- Covers the belt room at a robot's elbow, round the reducer that rolls the forearm. It carries no drive load.
- Datum: the roll axis on the housing's face; heights count outward.
- Housing rim: 259 by 214 overall, its outline as on the housing's drawing. Ten M6 threads at (-161, 33), (-108, 66), (-47, 98), (20, 98), (72, 51), (71, -28), (13, -86), (-61, -86), (-116, -70), (-163, -54). Two 6 mm dowels stand 10 out at (-166, -10) and (50, 78).
- Reducer: flange 138 across with screw heads up to 15 high; body 108 across up to 23 high.
- A flat ring screws on over the reducer's seal, with six M6 on a 124 circle. It must lie just above the body.
- The lid bears the fixed zero mark for the roll axis. It stands straight out from the axis toward +x, clear of the ring's 140 mm outside; the forearm's own mark comes in line with it at zero.
- Dust outside, dry inside. 60 a year.

The reducer's 23 mm body sets the height: a 24 mm lid puts the seal's ring 1 mm above it. A sheet cover would need a separate raised seat for that ring, so the lid is milled from 6061 plate on both sides and painted.

Underneath, a pocket 140 across and 16 deep clears the reducer's flange and leaves 1 mm over its screw heads. A 109 mm bore goes on through for the body. The 8 mm left between pocket and face takes the ring's six M6 threads.

The ten rim screws sink 5 mm into counterbores. The zero mark is a drilled dot on the outside, so the lid has to return to the same place after service. Two 6.2 mm holes, 11 deep, slip over the housing's dowels for that.

CAD program (build123d, mm):

```python
"""Gearbox lid. z = 0 is the housing's face and z points outward; the roll axis stands at (0, 150), so y is 150 more than in the brief."""

from math import acos, atan2, cos, degrees, dist, radians, sin
from typing import NamedTuple
from build123d import *

ELBOW_OFFSET = 150
DOWEL_SLIP = {4: 4.1, 6: 6.2}  # takes the free end of a dowel that only clocks a piloted joint or places a lid


class Wave(NamedTuple):
    """Sealed strain wave unit with a crossed roller bearing; z = 0 is its output face."""
    od: float
    pcd: float
    body: float
    flange_at: float
    flange: float
    length: float
    output: float
    output_pcd: float
    pilot: float
    bore: float
    generator: float
    screws: int = 8
    case_screw: int = 4
    output_screw: int = 4


WAVE_32 = Wave(138, 124, 108, 16, 10, 52, 92, 62, 46, 36, 42, 12, 5, 6)
LID_X = 226
LID_FACE = 250
LID_OUTLINE = [(-165, 93, 10), (-58, 72, 20), (0, 108, 58), (56, 128, 28), (62, 204, 22), (0, 240, 24), (-48, 244, 17), (-162, 190, 10)]
LID_SCREWS = [(-161, 183), (-108, 216), (-47, 248), (20, 248), (72, 201), (71, 122), (13, 64), (-61, 64), (-116, 80), (-163, 96)]
PITCH = {2.5: 0.45, 3: 0.5, 4: 0.7, 5: 0.8, 6: 1, 8: 1.25, 10: 1.5, 12: 1.75, 16: 2}
CLEAR = {3: 3.4, 4: 4.5, 5: 5.5, 6: 6.6, 8: 9, 10: 11, 12: 13.5}
UP = (Align.CENTER, Align.CENTER, Align.MIN)


def level(z, x=0, y=0, way=1):
    """A level plane that looks up, or down with way = -1."""
    return Plane((x, y, z), (1, 0, 0), (0, 0, way))


def polar(r, angle, centre=(0, 0)):
    return centre[0] + r * cos(radians(angle)), centre[1] + r * sin(radians(angle))


def ring(pcd, count, start=0, centre=(0, 0)):
    return [polar(pcd / 2, start + 360 * k / count, centre) for k in range(count)]


def outline(discs, plane=Plane.XY, grow=0):
    """The face inside a string laid anticlockwise round discs (x, y, r); a negative r is a hollow."""
    discs = [(x, y, r + grow) for x, y, r in discs]
    pairs = list(zip(discs, discs[1:] + discs[:1]))
    normals = [degrees(atan2(b[1] - a[1], b[0] - a[0]) - acos((a[2] - b[2]) / dist(a[:2], b[:2]))) for a, b in pairs]
    with BuildSketch(plane) as sketch:
        with BuildLine():
            for k, (a, b) in enumerate(pairs):
                sweep_angle = (normals[k] - normals[k - 1]) % 360 - 360 * (a[2] < 0)
                ThreePointArc(*(polar(a[2], normals[k - 1] + sweep_angle * f, a) for f in (0, 0.5, 1)))
                Line(polar(a[2], normals[k], a), polar(b[2], normals[k], b))
        make_face()
    return sketch.sketch


def rod(d, z0, z1, plane=Plane.XY, at=((0, 0),), mode=Mode.ADD):
    """Cylinders between two heights over a plane."""
    with Locations(*(plane.location * Pos(x, y, min(z0, z1)) for x, y in at)):
        Cylinder(d / 2, abs(z1 - z0), align=UP, mode=mode)


def bore(d, z0, z1, plane=Plane.XY, at=((0, 0),)):
    rod(d, z0, z1, plane, at, Mode.SUBTRACT)


class Holes(NamedTuple):
    """Like holes in the face that a plane looks out of. kind: drill, ream, tap (through) or blind (tapped)."""
    plane: Plane
    points: list
    d: float
    depth: float
    kind: str = "drill"
    counterbore: tuple = ()

    @property
    def core(self):
        return round(self.d - PITCH[self.d] + 0.01, 1)

    @property
    def core_depth(self):
        return self.depth + 2 * PITCH[self.d]

    def seats(self, lift=0):
        """Where the screws' heads bear."""
        sunk = self.counterbore[1] if self.counterbore else 0
        return [self.plane.location * Pos(x, y, lift - sunk) for x, y in self.points]

    def threads(self):
        return [{"male": False, "d": self.d, "pitch": PITCH[self.d], "from": list(at.position), "to": list((at * Pos(0, 0, -self.depth)).position)} for at in self.seats()]


def drill(*groups):
    for holes in groups:
        bore(holes.d, 0, -holes.depth, holes.plane, holes.points)
        if holes.kind == "blind":
            bore(holes.core, 0, -holes.core_depth, holes.plane, holes.points)
        if holes.counterbore:
            bore(holes.counterbore[0], 0, -holes.counterbore[1], holes.plane, holes.points)


def zero_mark(plane):
    """A drilled dot. The two of a joint stand in line at its zero, for setting the encoders"""
    return Holes(plane.offset(1), [(0, 0)], 3, 2.5)


J4_CENTRE = (0, ELBOW_OFFSET)
LID_DOWELS = [(-166, 140), (50, 228)]
RETAINER_PCD = 124
LID_THICK, LID_POCKET = LID_FACE - LID_X, WAVE_32.flange + 6
LID_HOLES = {
    "screws": Holes(level(LID_THICK), LID_SCREWS, CLEAR[6], LID_THICK, counterbore=(11, 5)),
    "retainer": Holes(level(LID_THICK), ring(RETAINER_PCD, 6, 30, J4_CENTRE), 6, LID_THICK - LID_POCKET, "tap"),
    "J4 zero": zero_mark(level(LID_THICK, RETAINER_PCD / 2 + 12, ELBOW_OFFSET)),
    "dowels": Holes(level(0, way=-1), [(x, -y) for x, y in LID_DOWELS], DOWEL_SLIP[6], 11),
}

with BuildPart() as lid:
    extrude(outline(LID_OUTLINE), LID_THICK)
    bore(WAVE_32.od + 2, 0, LID_POCKET, at=[J4_CENTRE])
    bore(WAVE_32.body + 1, 0, LID_THICK, at=[J4_CENTRE])
    drill(*LID_HOLES.values())

result = lid.part
```
